- Fixes a thin code disc to the tail of a motor shaft.
- Datum: the disc's motor-side face, heights toward the motor.
- Shaft: 4 mm tail, knurled, from a shoulder at 4.8 mm to its end at -1.5 mm. The hub is pushed on up to the shoulder and must not turn on it.
- Disc: steel, 0.2 mm thick, bore 7 mm, with three half-round notches of 1 mm diameter at 60, 180 and 300°. It must stay square to the shaft and never come off.
- Sensor: a fork whose nose begins at R9.4, with 0.75 mm free on each side of the disc.
- Up to 3,900 rpm with sharp starts and stops.
- 500,000 a year, one a motor.

Only the disc's own inertia loads the hub, so a light plastic press fit is enough. Acetal is springy, keeps its grip and can be formed with heat.

The bore is 3.96 mm, 0.04 mm under the shaft, with a lead-in at the motor end. The hub is 5.6 mm long, so the bore guides it over more than its own diameter and keeps the disc square.

The disc lies on a flange 13 mm across and 1.2 mm thick, which supports it well outside its bore and still clears the fork by 2.9 mm. A 6.96 mm spigot centres it, and three half-round keys fill its notches, so a sudden stop cannot turn it. Behind the disc the spigot's end is heat-staked into a head 8.4 mm across and 0.6 mm thick. That saves a clip or glue, and the joint cannot be undone.

CAD program (FreeCAD, mm):

```python
"""Encoder hub."""

import math
import FreeCAD as App
import Part
from FreeCAD import Vector

DRAFT = 1
LEAD_IN = 0.3
DISC_T = 0.2
DISC_BORE = 7
DISC_Z = 7
HUB_TOP, HUB_FLANGE_D, HUB_FLANGE_T, HUB_PLAY, HUB_GRIP = 11.8, 13, 1.2, 0.04, 0.04  # on a knurl
HUB_HEAD_D, HUB_HEAD_H = 8.4, 0.6
DISC_KEYS, DISC_KEY_D = 3, 1  # half-round, in the disc's bore
TAIL_D = 4


def lean(height, angle=DRAFT):
    return height * math.tan(math.radians(angle))


def half_section(points):
    """A face of (radius, z) points, ready to revolve; it lies on -x, so the seam runs through a key."""
    corners = [Vector(-r, 0, z) for r, z in points]
    return Part.Face(Part.makePolygon(corners + corners[:1]))


def hub_points(end):
    """The hub from the disc's seat; end is its outside behind the disc."""
    bore, spigot, top = (TAIL_D - HUB_GRIP) / 2, (DISC_BORE - HUB_PLAY) / 2, HUB_TOP - DISC_Z
    return [(bore, end[-1][1]), (bore, top - LEAD_IN), (bore + lean(LEAD_IN, 20), top),
            (spigot - lean(top - HUB_FLANGE_T), top), (spigot, HUB_FLANGE_T),
            (HUB_FLANGE_D / 2 - lean(HUB_FLANGE_T), HUB_FLANGE_T), (HUB_FLANGE_D / 2, 0), (spigot, 0), *end]


def disc_keys(play):
    key = Part.makeCylinder((DISC_KEY_D - play) / 2, DISC_T, Vector(-DISC_BORE / 2, 0, -DISC_T))
    return [key.rotated(Vector(0, 0, 0), Vector(0, 0, 1), i * 360 / DISC_KEYS) for i in range(DISC_KEYS)]


spigot = (DISC_BORE - HUB_PLAY) / 2
head = [(spigot, -DISC_T), (HUB_HEAD_D / 2, -DISC_T), (HUB_HEAD_D / 2, -DISC_T - HUB_HEAD_H)]  # heat-staked over the disc
hub = half_section(hub_points(head)).revolve(Vector(0, 0, 0), Vector(0, 0, 1), 360)

# round the foot of the spigot, on the flange
foot = [e for e in hub.Edges
        if isinstance(e.Curve, Part.Circle)
        and abs(e.Curve.Radius - spigot) < 1e-4
        and abs(e.Curve.Center.z - HUB_FLANGE_T) < 1e-4]
hub = hub.makeFillet(LEAD_IN, foot)

hub = hub.fuse(disc_keys(HUB_PLAY)).removeSplitter()

result = hub
Part.show(result)
```
